A 10 kg battery drawer of painted sheet slides into a robot's base from the rear over a painted steel floor, and one of these guides on each side must lead it in and stop it. From the middle of the floor, the drawer's sides stand at 82.5 mm and its 1.5 mm thick floor ends 200 mm ahead, where it is still 66 mm wide to each side. The bend at the foot of its side walls has a 3 mm outer radius. Pillars 20 mm square stand at 98 mm to the side, 135 mm ahead and behind, and another at 96 mm to the side, 263 mm behind. A cover closes the bay at 108 mm. The floor is 4 mm thick and has three M4 threads for each guide: one 60 mm to the side and 206.5 mm ahead, and two 89 mm to the side, level with the middle and 205 mm behind. Someone may push the drawer home with 100 N. Yearly need: 200.

Painted sheet must slide along this piece for years without being scraped, so I choose acetal. It is a flat shape, laser cut from 8 mm sheet and drilled in a jig. With 8 mm of height, 5 mm bears on straight wall above the drawer's bend.

The guide's face runs at 83 mm, giving 0.5 mm of play on each side. Over the last 28 mm at the rear it flares by 5 mm, so the drawer finds its way in. At the front the guide turns inward as a toe that starts 200.5 mm ahead. It catches 21 mm of the drawer's edge on each side, so 100 N presses with 100 / (2 × 21 × 1.5) = 1.6 MPa.

The strip is 12 mm wide. Notches clear the side pillars by 0.5 mm sideways and leave 4.5 mm of guide there. The holes are plain, so the same piece turned over serves the other side.

CAD program (CadQuery, mm):

```python
"""Drawer guide."""

import cadquery as cq

SIDES = (1, -1)
CLEAR = {3: 3.4, 4: 4.5, 5: 5.5, 6: 6.6, 8: 9}
CUT_PLAY = 0.5  # where a laser-cut edge meets another piece
PILLAR_W = 20
TOWER_POST, END_POST_Y = (98, 135), 263
BATTERY = (160, 316, 100)
TRAY_T = 1.5
TRAY_HALF = BATTERY[0] / 2 + 1 + TRAY_T
TRAY_NOSE = (66, 200)
RUNNER_W, RUNNER_T, RUNNER_TOE, RUNNER_FLARE = 12, 8, 45, (5, 28)
RUNNER_X, RUNNER_STOP = TRAY_HALF + CUT_PLAY, -TRAY_NOSE[1] - CUT_PLAY
RUNNER_SCREWS = [(60, RUNNER_STOP - RUNNER_W / 2), (RUNNER_X + RUNNER_W / 2, 0), (RUNNER_X + RUNNER_W / 2, 205)]


def make_drawer_guide():
    """Leads the drawer in by a flare and stops it with its toe; the right one is the left one turned over."""
    outer, mouth = RUNNER_X + RUNNER_W, END_POST_Y - PILLAR_W / 2 - CUT_PLAY
    posts = (
        cq.Workplane("XY")
        .pushPoints([(TOWER_POST[0], s * TOWER_POST[1]) for s in SIDES])
        .rect(PILLAR_W + 2 * CUT_PLAY, PILLAR_W + 4 * CUT_PLAY)
        .extrude(RUNNER_T)
        .edges("|Z")
        .fillet(1)
    )
    return (
        cq.Workplane("XY")
        .polyline([
            (RUNNER_TOE, RUNNER_STOP),
            (RUNNER_TOE, RUNNER_STOP - RUNNER_W),
            (outer, RUNNER_STOP - RUNNER_W),
            (outer, mouth),
            (RUNNER_X + RUNNER_FLARE[0], mouth),
            (RUNNER_X, mouth - RUNNER_FLARE[1]),
            (RUNNER_X, RUNNER_STOP),
        ])
        .close()
        .extrude(RUNNER_T)
        .cut(posts)
        .faces(">Z")
        .workplane(origin=(0, 0, 0))
        .pushPoints(RUNNER_SCREWS)
        .hole(CLEAR[4])
    )


result = make_drawer_guide()
```
